Before carrier tape enters its track it hangs slack from a reel and can wander toward the operator. A thin bar with a collar on its end fences it in; this is the bar. Sizes in millimetres.
- It is held at one end only, in an aluminium bracket 12 wide with a reamed through bore of 5. The bore is level and parallel to the track, 30 in front of the wall that guides the tape.
- The collar is 16 across and 7 long. It has a blind bore of 5, 5.5 deep, is fixed by an M3 set screw and must come off by hand tools.
- At least 35 of bare bar is needed between bracket and collar.
- Tape slides along it, so it may not rust or shed a coating.
- A forearm may lean on the collar's outer end with 50 N.
- 120 a year.

A forearm on the collar sets the material. The collar's outer end is 46.5 from the bracket, so 50 N bends the bar there with 2,325 N mm. At 4.96 across that is 2,325 / 12 = 194 MPa. Soft stainless would come close to yielding. 17-4PH, bought already aged, yields at about 1,000 MPa and needs no coating against rust.

The pin is 57 long: 12 in the bracket, 39.5 bare and 5.5 in the collar. Both bores are 5, but they need different fits. The first 12 are ground to 5.03 and pressed into the bracket, so no screw is needed there. The rest is 4.96, which lets the collar slip on and off once its set screw is loose.

It is made from bright bar, faced at both ends and ground to the two diameters. Small chamfers lead it into the bores.

The model, in CadQuery:

```python
"""Entry pin. With its collar it fences the slack tape before the track."""

import cadquery as cq

PLAY = 0.04  # comes off a shaft that slides or turns in a reamed hole
PRESS_FIT = 0.03  # goes on a pin or bush that is pressed into a reamed hole
ENTRY_BRACKET = (12, 16, 34)
ENTRY_PIN_D = 5
ENTRY_PIN_L = 57

result = (
    cq.Workplane("XY")
    .circle((ENTRY_PIN_D + PRESS_FIT) / 2)
    .extrude(ENTRY_BRACKET[0])
    .faces(">Z")
    .workplane()
    .circle((ENTRY_PIN_D - PLAY) / 2)
    .extrude(ENTRY_PIN_L - ENTRY_BRACKET[0])
    .faces("<Z or >Z")
    .edges()
    .chamfer(0.3)
)
```
